- Job: joins a piston to the end plate of a welding head and guides the head over 20 mm of stroke. Two work side by side.
- Datum: the rod's lower end, which sits 1.5 mm deep in a 15.4 mm seat in the end plate. An M8 screw comes up through a 9 mm hole there.
- The cylinder's lower face is at 10.5 mm with the head raised.
- Guide bush: 16 mm bore, from 13.6 to 23.6 mm with the head raised.
- Rod seal above it: free lip bore 15.4 mm. The rod is pushed through against the lip, lower end first.
- Piston: 16 mm seat from 55.7 to 63.7 mm, then an M10 × 1 thread 11 mm long.
- It must be held against turning while the screws are tightened.
- Load: 245 N along the rod and 24.5 N·m of bending.
- Unoiled air, millions of strokes.
- 2,000 a year.

Bending sets the diameter. At 15.96 mm, 24.5 N·m gives 61 MPa, and about 80 MPa in the tapped neck; a plain 12 mm rod would see 144 MPa with three times the deflection. The rod is C45, turned with grinding stock, ground, hard-chromed for the seal and ground again to 15.96 mm over the chrome, which leaves 0.04 mm of play in the bush.

The lower end has to pass a lip of 15.4 mm without cutting it. It is therefore a neck of 15.2 mm, 9 mm long, and a 30° ramp behind it spreads the lip. The spanner flats, 13 mm across, lie on this neck, so their corners stay inside the lip. The ramp ends at 9.7 mm and stays 3.9 mm outside the bush when the head is raised.

At the top the rod enters the piston at full diameter for 8 mm, so the seat takes the side load and the M10 × 1 stud only pulls. A 2 mm relief lets the shoulder seat. The M8 thread is 14 mm deep.

The part in CadQuery (millimetres):

```python
"""Piston rod."""

import math
import cadquery as cq

EDGE, LEAD = 0.3, 0.5  # broken edges and lead-ins
RAMP = 30  # slope of the ramp that spreads the rod seal's lip
RAMP_RUN = 0.5 / math.tan(math.radians(RAMP))  # its length for each millimetre of diameter
BODY_L = 72
CLIP_SLOT = 1.3
CLIP_EDGE = 1.8
REAR_L = 4.2
FRONT_Z = CLIP_EDGE + CLIP_SLOT
REAR_Z = BODY_L - FRONT_Z - REAR_L
BUMPER_T = 1.5
BUMPER_SUNK = 1
ROD_D, ROD_PLAY, ROD_SUNK, ROD_SCREW, ROD_TAP = 16, 0.04, 1.5, 8, 14
STUD_D, STUD_ROOT, ROD_STUD, RELIEF = 10, 8.4, 10.5, 2  # M10 x 1
ROD_FLATS, ROD_FLAT_Z, ROD_FLAT_L = 13, 2, 6
ROD_NECK, ROD_NECK_L = 15.2, 9  # the flats lie on a neck that passes inside the rod seal's lips, and a ramp then spreads these
PISTON_L = 19
SKIRT_L = 8
PISTON_Z = REAR_Z + BUMPER_SUNK - BUMPER_T - PISTON_L
PLATE_GAP = 9
ROD_L = PISTON_Z + SKIRT_L + PLATE_GAP + ROD_SUNK


def half_section(*points):
    """The section of a turned piece, from (diameter, z) points."""
    return cq.Workplane("XZ").polyline([(d / 2, z) for d, z in points]).close()


def groove(d, root, z, width):
    return [(d, z), (root, z), (root, z + width), (d, z + width)]


d, end = ROD_D - ROD_PLAY, ROD_L + ROD_STUD
rod = (
    half_section((0, 0), (ROD_NECK - 2 * EDGE, 0), (ROD_NECK, EDGE), (ROD_NECK, ROD_NECK_L), (d, ROD_NECK_L + (d - ROD_NECK) * RAMP_RUN),
                 (d, ROD_L - EDGE), (d - 2 * EDGE, ROD_L), *groove(STUD_D, STUD_ROOT, ROD_L, RELIEF)[1:],
                 (STUD_D, end - LEAD), (STUD_D - 2 * LEAD, end), (0, end))
    .revolve(360, (0, 0), (0, 1))
    .faces("<Z").workplane(origin=(0, 0, 0))
    .hole(ROD_SCREW, ROD_TAP)
)
flats = (
    cq.Workplane("XY", origin=(0, 0, ROD_FLAT_Z))
    .rarray(ROD_FLATS + ROD_D, 1, 2, 1)
    .rect(ROD_D, ROD_D)
    .extrude(ROD_FLAT_L)
)

result = rod.cut(flats)
```
